The outer rotor of a drone motor needs a top that joins its steel ring to the shaft and carries the propeller. Heights are from the upper bearing's top face, z = 0.

Neighbours:
- Shaft, 15.005 mm, whose head lies on this part at z = 15. The bearing's inner ring is 20.4 mm outside; touch nothing else of the bearing.
- Steel ring, 116 bore, 120 outside, top edge at z = 7.
- Propeller hub on z = 15, with four M4 screws at x = ±15, y = ±10, reaching 7 mm in.
- Standing still below: windings up to z = 3.5 between radii 40 and 53.5; the laminations, radius 55.5, up to z = -0.5; a bearing tower, 44 across with a 26 mm opening for the shaft, up to z = 2.

It passes up to 22 N m from ring to hub and 353 N of thrust to the shaft. The windings are air cooled. 400 a year.

Everything here must run true to the shaft, so the part is turned from 6061, and only its windows and holes are milled or drilled afterwards.

The bore is 14.975 mm, a 0.03 mm press on the shaft. A 19 mm land reaches down to touch the inner ring alone. The underside lies at z = 4.5, 1 mm over the windings.

A skirt, 116.06 mm outside, presses into the steel ring. I do not trust a press fit alone with the torque, so three 2 mm pins cross the joint: 22 / 0.058 / 3 = 126 N each, about 40 MPa in shear.

The top is a shallow cone, thin at the rim and 10.5 mm thick at the boss, where the four M4 threads and the bending from the propeller are. Six windows between 10 mm spokes, from radius 29 to 53, let air through over the windings.

CAD program (build123d, mm):

```python
"""Bell cap. The upper bearing's top face, z = 0 in the brief, lies at z = 77 here."""

import math
from build123d import *

def sind(angle):
    return math.sin(math.radians(angle))


def cosd(angle):
    return math.cos(math.radians(angle))


LEAD_IN = 0.5
PRESS = 0.03
MOTOR_D = 120
BEARING_D = 15
BEARING_W = 9
BEARING_ZS = (41, 68)
RING_BORE = 116
RING_TO = 84
BELL_UNDER, BELL_RIM, BELL_CONE, BELL_TOP, BELL_BOSS_D = 81.5, 86, 90, 92, 48
BELL_SKIRT_Z, BELL_SKIRT_BORE, RING_GRIP = 77.5, 110, 0.06
RING_PIN_SEAT = 1.98
RING_PIN_L = 5
RING_PIN_Z = 80.3
RING_PIN_ANGLES = (30, 150, 270)
SPIGOT_D = 20
BELL_VENTS = (29, 53, 10)
VENT_COUNT = 6
VENT_CORNER = 3.5
HUB_SCREWS = [(x, y) for x in (15, -15) for y in (10, -10)]


def turned(*points):
    """A piece of revolution about z from its half section (radius, z)."""
    with BuildPart() as piece:
        with BuildSketch(Plane.XZ):
            Polygon(*points, align=None)
        revolve(axis=Axis.Z)
    return piece.part


def ring(bore, outside, low, high):
    return turned((bore / 2, low), (outside / 2, low), (outside / 2, high), (bore / 2, high))


def on_diagonal(r, side, angle):
    """The place r out from the axis at an angle, and side to the left of that line."""
    return r * cosd(angle) - side * sind(angle), r * sind(angle) + side * cosd(angle)


def leaning(point, heading, lean):
    """A plane that faces the heading and leans back from upright."""
    return Plane(point, z_dir=(cosd(heading) * cosd(lean), sind(heading) * cosd(lean), sind(lean)))


def vents(inner, outer, spoke):
    """Sector windows between spokes; one is centred on +x."""
    with BuildSketch() as windows:
        Circle(outer)
        Circle(inner, mode=Mode.SUBTRACT)
        with PolarLocations(0, VENT_COUNT, start_angle=180 / VENT_COUNT):
            Rectangle(2 * outer, spoke, align=(Align.MIN, Align.CENTER), mode=Mode.SUBTRACT)
        fillet([v for v in windows.vertices() if abs(v.Y) > 0.01], VENT_CORNER)
    return windows.sketch


BEARING_TOP = BEARING_ZS[1] + BEARING_W
SHAFT_D = BEARING_D + 0.005
RING_PIN_SEATS = [leaning((*on_diagonal(MOTOR_D / 2, 0, a), RING_PIN_Z), a, 0) for a in RING_PIN_ANGLES]
BELL_HUB_D = SPIGOT_D - 1  # bears on the inner ring only


def bell_blank():
    bore, spigot, land = (SHAFT_D - PRESS) / 2, (RING_BORE + RING_GRIP) / 2, BELL_HUB_D / 2
    return turned((bore, BEARING_TOP), (land, BEARING_TOP), (land, BELL_SKIRT_Z), (spigot - LEAD_IN, BELL_SKIRT_Z), (spigot, BELL_SKIRT_Z + LEAD_IN), (spigot, RING_TO), (MOTOR_D / 2, RING_TO), (MOTOR_D / 2, BELL_RIM - 0.5),
                  (MOTOR_D / 2 - 1, BELL_RIM), (BELL_BOSS_D / 2 + 2, BELL_CONE), (BELL_BOSS_D / 2, BELL_TOP), (bore + LEAD_IN, BELL_TOP), (bore, BELL_TOP - LEAD_IN))


with BuildPart() as cap:
    add(bell_blank())
    add(ring(BELL_HUB_D, BELL_SKIRT_BORE, BELL_SKIRT_Z, BELL_UNDER), mode=Mode.SUBTRACT)
    with Locations(*RING_PIN_SEATS):
        Hole(RING_PIN_SEAT / 2, RING_PIN_L + 0.5)
    extrude(Plane.XY.offset(BELL_UNDER) * vents(*BELL_VENTS), BELL_TOP - BELL_UNDER, dir=(0, 0, 1), mode=Mode.SUBTRACT)
    with Locations(*[(x, y, BELL_TOP) for x, y in HUB_SCREWS]):
        Hole(4 / 2, BELL_TOP - BELL_UNDER)

result = cap.part
```
